This piece carries a servo motor on its machine and holds the front bearing. We need 6,000 a year. Measure z rearward from the mounting face, on the shaft axis.

- Machine: 70 mm square face, spigot 60 j6 x 2.5 forward, M5 screws on the diagonals, circles 75 to 82.
- Bearing 6203: 40 outside, 12 wide, front at z = 5.5. Its outer ring starts at 32.6 diameter. The shaft's circlip turns inside 23 diameter.
- Retainer behind the bearing: tapped M2.5 on radius 23, at 90, 210 and 330°.
- Motor housing: bore 58 from z = 9 to 19.5, joint to IP65.
- Four M3 tie bolts from behind at (±15, ±31), tips at z = 3.8.
- Earth screw M4 on top, at z = 6.

The bearing brings 570 N radial and 98 N axial; the motor's peak torque is 6.6 N m. Nothing may stand in front of the face inside the spigot except the shaft.

The flange joins several round fits to a square plate with slots, so I die-cast it in A380 and turn both sides. The cast recess is painted; machined faces stay bright.

The plate is 9 mm thick, which gives the tie bolts 5.2 mm of engagement. A 57.97 mm plug behind it enters the housing and carries an O-ring groove, 2 mm wide and about 1.1 mm deep.

Solid, the plug's wall would be 9 mm thick and prone to pores. Six curved pockets leave about 2 mm round the bearing, with spokes between. The bearing load is only 570 / (40 × 12) = 1.2 MPa.

The plug ends at z = 17.35, so the bearing's outer ring stands 0.15 mm proud and the retainer clamps the ring. The retainer screws sit in sinks at z = 4.8; their 2.5 mm heads stay 2.3 mm behind the face. A 27.5 mm lip stops the bearing and clears the circlip.

The model, in CadQuery:

```python
"""Front flange."""

import math
import cadquery as cq

PITCH = {2.5: 0.45, 3: 0.5, 4: 0.7}
CLEARANCE = {2.5: 2.9, 3: 3.4, 4: 4.5}
POINT_ANGLE = 140
STOCK = 0.5  # left on cast faces that are machined
LEAD_IN = 0.5
RING_GROOVE_W = 2
RING_GROOVE_DEPTH = 1.15
FRAME = 70
FLANGE_T, FLANGE_CORNER, FLANGE_STOCK = 9, 5, 0.3
SPIGOT_D, SPIGOT_H = 60, 2.5
SLOT_W, SLOT_CIRCLES = 5.5, (75, 82)
RECESS_D, RECESS_Z, STEP_D, STEP_Z = 54, 3.1, 36.5, 3.4
OPENING_D, OPENING_Z, LIP_D = 30.5, 4.2, 27.5
FRONT_BEARING, FRONT_BEARING_Z = (17, 24.4, 40, 12), 5.5  # 6203: bore, inner ring, outside, width
BEARING_END, NIP = FRONT_BEARING_Z + FRONT_BEARING[3], 0.15  # the outer ring stands proud, so that the retainer clamps it
PLUG_D, PLUG_END, PLUG_GROOVE_Z = 58, BEARING_END - NIP, 12
RETAINER_R, RETAINER_ANGLES, RETAINER_SEAT_Z, RETAINER_SINK_D = 23, (90, 210, 330), 4.8, 5
POCKET_R, POCKET_W, POCKET_STARTS, POCKET_SWEEP = 24.2, 4.4, (15, 69), 36  # degrees from each retainer screw
EARTH_Z, EARTH_THREAD = 6, 6.5
TIE_BOLTS = [(x, y) for x in (-15, 15) for y in (-31, 31)]  # M3, from the shield through the housing into the flange
TIE_THREAD = 6


def polar(radius, angle):
    return radius * math.cos(math.radians(angle)), radius * math.sin(math.radians(angle))


def ring_of(radius, angles):
    return [polar(radius, angle) for angle in angles]


def slope(angle):
    return math.tan(math.radians(angle))


def turned(*points, angle=360, axis=0):
    """A turned shape, from the corners (radius, z) of its half section."""
    return cq.Workplane("XZ").polyline(points).close().revolve(angle, (axis, 0), (axis, 1))


def pilot_depth(size, depth):
    return round(depth + 3 * PITCH[size], 1)


def tapped_hole(size, depth):
    """A blind thread below z = 0, with its drilled run-out and point."""
    core, floor = (size - PITCH[size]) / 2, pilot_depth(size, depth)
    return turned((0, 0), (size / 2, 0), (size / 2, -depth), (core, -depth), (core, -floor), (0, -floor - core / slope(POINT_ANGLE / 2)))


def ring_groove(diameter, z):
    """An O-ring's groove in a spigot."""
    root = diameter / 2 - RING_GROOVE_DEPTH
    return turned((root, z), (diameter / 2 + 1, z), (diameter / 2 + 1, z + RING_GROOVE_W), (root, z + RING_GROOVE_W))


def pocket_core(depth, angle):
    """An arc-shaped core from the +x axis on, with round ends, narrowing from the end of the plug."""
    top = PLUG_END + STOCK
    bottom = top - depth
    wide = POCKET_W / 2
    narrow = wide - depth * slope(angle)
    r = POCKET_R
    middle = turned((r - wide, top), (r + wide, top), (r + narrow, bottom), (r - narrow, bottom), angle=POCKET_SWEEP)
    first = turned((r, top), (r - wide, top), (r - narrow, bottom), (r, bottom), angle=180, axis=r)
    last = turned((r, top), (r + wide, top), (r + narrow, bottom), (r, bottom), angle=180, axis=r)
    return middle.union(first).union(last.rotate((0, 0, 0), (0, 0, 1), POCKET_SWEEP))


def flange_casting():
    front, rim = -SPIGOT_H, SPIGOT_D / 2 + STOCK
    plate = (
        cq.Workplane("XY", origin=(0, 0, -FLANGE_STOCK))
        .sketch().rect(FRAME, FRAME).vertices().fillet(FLANGE_CORNER).finalize()
        .extrude(FLANGE_T + 2 * FLANGE_STOCK, taper=1.5)
    )
    spigot = turned((0, front), (rim - 0.2, front), (rim, -FLANGE_STOCK), (0, -FLANGE_STOCK))
    plug = turned((0, FLANGE_T), (PLUG_D / 2 + 0.6, FLANGE_T), (PLUG_D / 2 + 0.3, PLUG_END + STOCK), (0, PLUG_END + STOCK))
    # Dished recess with its step, and the cored bearing bore
    recess = turned(
        (0, front), (SPIGOT_D / 2 - 0.5, front), (RECESS_D / 2 + 0.1, front + 1.3), (RECESS_D / 2 - 0.1, 0.5),
        (STEP_D / 2 + 0.15, RECESS_Z), (STEP_D / 2, STEP_Z), (OPENING_D / 2, OPENING_Z),
        (LIP_D / 2 - STOCK, OPENING_Z + 0.5), (LIP_D / 2 - STOCK, FRONT_BEARING_Z + STOCK),
        (FRONT_BEARING[2] / 2 - 0.9, FRONT_BEARING_Z + STOCK), (FRONT_BEARING[2] / 2 - 0.3, PLUG_END + STOCK), (0, PLUG_END + STOCK),
    )
    slots = (
        cq.Workplane("XY", origin=(0, 0, -FLANGE_STOCK))
        .polarArray(sum(SLOT_CIRCLES) / 4, 45, 360, 4)
        .slot2D((SLOT_CIRCLES[1] - SLOT_CIRCLES[0]) / 2 + SLOT_W, SLOT_W)
        .extrude(FLANGE_T + 2 * FLANGE_STOCK, combine=False, taper=-1.5)
    )
    sinks = (
        cq.Workplane("XY")
        .pushPoints(ring_of(RETAINER_R, RETAINER_ANGLES))
        .circle((RETAINER_SINK_D - 0.4) / 2)
        .extrude(RETAINER_SEAT_Z - STOCK, combine=False, taper=3)
    )
    casting = plate.union(spigot).union(plug).cut(recess).cut(slots).cut(sinks)
    # Pockets core out the plug between six spokes
    pocket = pocket_core(12.5, 3)
    for start in [angle + first for angle in RETAINER_ANGLES for first in POCKET_STARTS]:
        casting = casting.cut(pocket.rotate((0, 0, 0), (0, 0, 1), start))
    return casting


spigot, plug, seat, far = SPIGOT_D / 2, PLUG_D / 2 - 0.015, FRONT_BEARING[2] / 2, FRAME
retainer_screws = cq.Workplane("XY").pushPoints(ring_of(RETAINER_R, RETAINER_ANGLES))

flange = (
    flange_casting()
    .cut(turned((spigot - 0.4, -SPIGOT_H), (spigot, -SPIGOT_H + 0.4), (spigot, 0), (far, 0), (far, -SPIGOT_H)))
    .cut(turned(
        (far, FLANGE_T), (plug, FLANGE_T), (plug, PLUG_END - LEAD_IN), (plug - LEAD_IN, PLUG_END),
        (seat + LEAD_IN, PLUG_END), (seat, PLUG_END - LEAD_IN), (seat, FRONT_BEARING_Z), (LIP_D / 2, FRONT_BEARING_Z),
        (LIP_D / 2, 0), (0, 0), (0, PLUG_END + 1), (far, PLUG_END + 1),
    ))
    .cut(ring_groove(PLUG_D, PLUG_GROOVE_Z))
    .cut(retainer_screws.circle(CLEARANCE[2.5] / 2).extrude(PLUG_END, combine=False))
    .cut(retainer_screws.circle(RETAINER_SINK_D / 2).extrude(RETAINER_SEAT_Z, combine=False))
)
for x, y in TIE_BOLTS:
    flange = flange.cut(tapped_hole(3, TIE_THREAD).translate((x, y, FLANGE_T)))
earth = tapped_hole(4, EARTH_THREAD).rotate((0, 0, 0), (1, 0, 0), -90)
flange = flange.cut(earth.translate((0, FRAME / 2, EARTH_Z)))

result = flange
```
